A drone motor's rotor hangs on this shaft, which takes 777 N of upward propeller thrust at 3,680 rpm; the torque goes past it, from rotor cap to propeller. Heights are from the motor's mounting face: two bearings of 25 mm bore at 8 to 20 and 51 to 63, a spacer bored 25.2 between their inner rings, a cap bored 25.04 from 63 to 76 with a recess 41.2 across up to 81 and six M3 threads on a 33 circle, and above 81 the propeller's 25 mm bore. A disc with three M4 screws on a 14 circle presses on the lower bearing's inner ring from below, clamping the row with 7.5 kN, and the upper bearing must guide the rotor while it is lowered past the magnets' pull. Yearly need is 500, for use in rain.

Hard, accurate seats in wet air point to stainless 420, turned, hardened to 48 HRC and ground.

The journals are 25.01 mm for a light press in the bearings. Between heights 22 and 49 the shaft is 24.97, so it slides in the upper bearing and guides the rotor down. The lower end stops at 8.8, 0.8 short of the bearing's face, so the disc presses on the ring and not on the shaft.

A flange 41 across and 4.5 thick lies in the cap's recess, and thrust pushes the cap up against it. Its top is 0.5 below the propeller's seat, so the propeller rests on the cap alone. A 24.8 pilot rises to 85 to centre it.

A 17 mm bore from the top saves mass and stops above the M4 threads. Its mouth faces up and it has no drain, so with the propeller's bore open to the sky 13 cm³ of rain can stand in it while the motor is parked, and 420 pits in standing water. A plug in the shaft's own mouth would leave rain standing on the pilot and, through the 0.1 gap round it, on the flange. The designer of the aluminium plate that clamps the propeller from above is therefore asked to leave out its 25 mm bore: the plate, 6 thick, then roofs pilot, flange and bore, and gains 8 g. Until that plate is fitted, and whenever the propeller is off, the shaft needs a cover in rain. At the grinding relief 241 mm² remain; clamp force and thrust together, 8.3 kN, give 34 MPa.

The part in CadQuery (millimetres):

```python
"""Shaft."""

import math
import cadquery as cq

LEAD_IN = 0.5
BEARING_BORE = 25
LOWER_BEARING_Z = 8
SEAT_RELIEF_W, SEAT_RELIEF = 1.3, 0.3
FLANGE_D, FLANGE_Z, FLANGE_H, FLANGE_CIRCLE, FLANGE_SCREWS = 41, 76, 4.5, 33, 6
JOURNAL_D = BEARING_BORE + 0.01  # k5
PILOT_D, PILOT_TOP, PILOT_R, SHAFT_BORE, SHAFT_BORE_Z = 24.8, 85, 0.5, 17, 28  # the bore has no drain: a closed clamp plate on the propeller must keep rain out
SHAFT_END = LOWER_BEARING_Z + 0.8  # short of the retainer, which so clamps both inner rings, spacer and cap
WAIST_D, WAIST_Z, PILOT_LEAD = BEARING_BORE - 0.03, (22, 49), 1  # the waist slides in the upper bearing, and so guides the bell past the stator
RETAINER_CIRCLE = 14
RETAINER_SCREWS = 3
PITCH = {2: 0.4, 2.5: 0.45, 3: 0.5, 4: 0.7, 6: 1}
SUNK_HEAD = 2.24
SUNK_BY = 0.1
DRILL_POINT = 0.3  # of its diameter
CLEARANCE = {2: 2.2, 2.5: 2.9, 3: 3.4, 4: 4.5}
THREAD_DEPTH = {"flange": 7.8, "retainer": 8, "gland": 5.8, "base": 8, "column": 6.75, "module": 8.1}


def polar(radius, angle):
    return radius * math.cos(math.radians(angle)), radius * math.sin(math.radians(angle))


def on_circle(diameter, count, first=0):
    return [polar(diameter / 2, first + 360 * k / count) for k in range(count)]


def turned(*points):
    """A solid of revolution about Z through (radius, height) points."""
    return cq.Workplane("XZ").polyline(points).close().revolve(360, (0, 0, 0), (0, 1, 0))


def tapped(d, depth):
    """The room of a blind thread and of its pilot hole, from z = 0 down."""
    core, drilled = (d - PITCH[d]) / 2, depth + 1.5 * PITCH[d]
    return turned((0, 0), (d / 2, 0), (d / 2, -depth), (core, -depth), (core, -drilled), (0, -drilled - 2 * DRILL_POINT * core))


FLANGE_PLACES, RETAINER_PLACES = on_circle(FLANGE_CIRCLE, FLANGE_SCREWS), on_circle(RETAINER_CIRCLE, RETAINER_SCREWS)

journal, flange, top, c = JOURNAL_D / 2, FLANGE_D / 2, FLANGE_Z + FLANGE_H, LEAD_IN
shaft = turned((0, SHAFT_END), (journal - c, SHAFT_END), (journal, SHAFT_END + c), (journal, WAIST_Z[0]), (WAIST_D / 2, WAIST_Z[0]),
               (WAIST_D / 2, WAIST_Z[1]), (journal, WAIST_Z[1]), (journal, FLANGE_Z - SEAT_RELIEF_W),
               (journal - SEAT_RELIEF, FLANGE_Z - SEAT_RELIEF_W), (journal - SEAT_RELIEF, FLANGE_Z), (flange - c, FLANGE_Z), (flange, FLANGE_Z + c),
               (flange, top), (PILOT_D / 2, top), (PILOT_D / 2, PILOT_TOP - PILOT_LEAD), (PILOT_D / 2 - PILOT_LEAD, PILOT_TOP),
               (SHAFT_BORE / 2, PILOT_TOP), (SHAFT_BORE / 2, SHAFT_BORE_Z), (0, SHAFT_BORE_Z - DRILL_POINT * SHAFT_BORE))
shaft = (
    shaft.edges("%CIRCLE")
    .filter(lambda e: abs(e.Center().z - top) < 0.01 and e.radius() < journal)
    .fillet(PILOT_R)
)
shaft = (
    shaft.copyWorkplane(cq.Workplane("XY", origin=(0, 0, top)))
    .pushPoints(FLANGE_PLACES)
    .cskHole(CLEARANCE[3], SUNK_HEAD * 3 + 2 * SUNK_BY, 90)
)
thread = tapped(4, THREAD_DEPTH["retainer"]).rotate((0, 0, 0), (1, 0, 0), 180)
for x, y in RETAINER_PLACES:
    shaft = shaft.cut(thread.translate((x, y, SHAFT_END)))

result = shaft
```
